Where a robot's harness leaves the turret for the lower arm, a bought clamp holds its 40 mm conduit. The clamp stands out beside the turret and needs a support. Positions are x and y in mm from the turret's vertical axis.

- The support bolts to a flat, level pad on the turret with two M6 threads, at (101, -20) and (101, 12). The pad ends near x = 116.
- The clamp's centre is at (211, -100), turned by -30°. Its foot is 62 x 38 mm and has two M6 threads in its underside, at (190, -88) and (232, -112).
- The conduit's axis is 41 mm above the clamp's foot, and should run 44 to 48 mm above the pad.
- Conduit and leads pull with up to 100 N, up or down. The clamp should move by less than 1 mm.
- Coolant splash.
- 800 a year.

The conduit should run about 46 mm above the pad, and the clamp accounts for 41 of that. A flat plate 5 mm thick makes up the rest, so no bend is needed. It is cut by laser from S235 with all four holes, and zinc plated against splash.

The outline runs slantwise from the pad to the clamp, about 60 mm wide all the way. At the clamp it covers a 72 x 42 mm seat, turned by 30° with it. Corners have a 5 mm radius.

The 100 N pull acts about 125 mm from the pad's edge. That bends the plate with 100 × 125 / (60 × 5² / 6) = 50 MPa and moves the clamp by about 0.5 mm.

All holes are 6.6 mm. The clamp's two screws come from below, where the plate stands free of the turret.

The model, in build123d:

```python
"""Low bracket."""

from build123d import *

CLEAR = {3: 3.4, 4: 4.5, 5: 5.5, 6: 6.6, 8: 9, 10: 11, 12: 13.5}
BRACKET_Z, BRACKET_SCREWS = 363, [(101, -20), (101, 12)]
LOW_CLAMP_AT, LOW_CLAMP_TURN, BRACKET_T = (211, -100), -30, 5
LOW_CLAMP = dict(half=44, rise=41, wide=38, span=48)
LOW_CLAMP_PLACE = Pos(*LOW_CLAMP_AT, BRACKET_Z + BRACKET_T) * Rot(0, 0, LOW_CLAMP_TURN)
LOW_CLAMP_SCREWS = [tuple((LOW_CLAMP_PLACE * Pos(way * LOW_CLAMP["span"] / 2, 0)).position)[:2] for way in (-1, 1)]


def holes(points, d):
    with Locations(*points):
        Circle(d / 2, mode=Mode.SUBTRACT)


def low_bracket_outline():
    """About the turret's vertical axis."""
    corners = [tuple((LOW_CLAMP_PLACE * Pos(u, v)).position)[:2] for u, v in ((-36, -21), (36, -21), (36, 21))]
    with BuildSketch() as outline:
        Polygon((90, -32), *corners, (125, 24), (90, 24), align=None)
        fillet(outline.vertices(), 5)
        holes(BRACKET_SCREWS + LOW_CLAMP_SCREWS, CLEAR[6])
    return outline.face()


outline = low_bracket_outline()
thickness = BRACKET_T

with BuildPart() as blank:
    extrude(outline, amount=thickness, dir=(0, 0, 1))

result = blank.part
```
